- What it does: closes the bottom of a rigid wing sail and passes the wing's twist into its spar. It is the only rib fixed to the spar.
- Datum: the spar's axis at the wing's foot.
- Skins: two ASA halves, 1.35 mm thick, outside a symmetric section 8% thick. The chord is 1,390 mm at the foot, with the nose 585 mm ahead of the axis, and shrinks by 0.25 mm per mm of height.
- Hub: an aluminium boss of 56 mm diameter on the spar, with a 96 mm flange that lies on the rib's upper face.
- Load: 150 N m of twist.
- Air and water inside the wing must be able to leave at the trailing edge.
- Hot sun, spray. 20 a year.

All the wing's torque crosses one ring of glue here, so I check that first. The hub's flange covers 4,775 mm² between 56 and 96 mm, at a mean radius of 38 mm: 150,000 / (4,775 × 38) = 0.8 MPa. That is modest for a structural adhesive, even without the glue in the bore.

The rib is 6 mm ASA sheet, the same plastic as the skins, so the long glue line round its edge isn't sheared when the wing heats up. It is flat, so a CNC router cuts it whole, with no mould. A laser would melt the edge that is to be glued, and ASA gives off hydrogen cyanide as it burns.

Its outline is the section less the skin and a 0.2 mm glue line, taken at the rib's upper face. The wing is narrower there, so the edge clears the skins over its whole thickness. The bore is 56.2 mm.

The outline stops 35 mm short of the tail, measured along the surface, which leaves the opening for air and water. There are no other windows.

The model, in OpenSCAD:

```openscad
// Foot rib.

$fn = 96;

BOND = 0.2;
NOSE = 585;
TIER = 357;
FOOT_CHORD = 1390;
HEAD_CHORD = 1120;
SPAN = 3 * TIER;
WING_THICK = 0.08;
SKIN_WALL = 1.35;
TAIL_R = 1.5;
RIB = [0, 6];  // height and thickness
RIB_SHORT = 35;  // the ribs end short of the trailing edge, where the wing breathes and drains
HUB_D = 56;
STEPS = 160;  // points along each side
eps = 0.01;

// Half the thickness of a symmetric NACA section; u is the root of the part of the chord.
function height(u, chord, thick) =
    5 * thick * chord * (0.2969 * u - 0.126 * pow(u, 2) - 0.3516 * pow(u, 4)
                         + 0.2843 * pow(u, 6) - 0.1036 * pow(u, 8));

// A point on one side of the section, moved inward by inset.
function foil(u, nose, chord, thick, inset = 0) =
    let (slope = (height(u + 1e-5, chord, thick) - height(u - 1e-5, chord, thick)) / 2e-5,
         n = [slope, 2 * chord * u],
         normal = n / norm(n))
    [nose - chord * u * u, height(u, chord, thick)] - inset * normal;

// From the nose (u = 0) to where the trailing edge is rounded (u = 1).
function wing_side(u, z, inset = 0) =
    let (chord = FOOT_CHORD + (HEAD_CHORD - FOOT_CHORD) * z / SPAN - TAIL_R,
         p = foil(u, NOSE, chord, WING_THICK, inset))
    [p[0], p[1] + TAIL_R * pow((NOSE - p[0]) / chord, 3)];

// What lies inside both skins and their glue lines; it lies flat.
module core_section(z) {
    inset = SKIN_WALL + BOND;
    tail = wing_side(1, z, inset);
    // where the side is RIB_SHORT away from its tail
    u_end = lookup(RIB_SHORT, [for (k = [0 : 50])
        let (u = 1 - k / 1000) [norm(wing_side(u, z, inset) - tail), u]]);
    side = [for (k = [0 : STEPS]) wing_side(u_end * pow(k / STEPS, 1.3), z, inset)];
    polygon(concat(
        side,
        [for (k = [STEPS : -1 : 1]) [side[k][0], -side[k][1]]]
    ));
}

t = RIB[1];

difference() {
    linear_extrude(t) core_section(RIB[0] + t);
    translate([0, 0, -eps]) cylinder(d = HUB_D + BOND, h = t + 2 * eps);
}
```
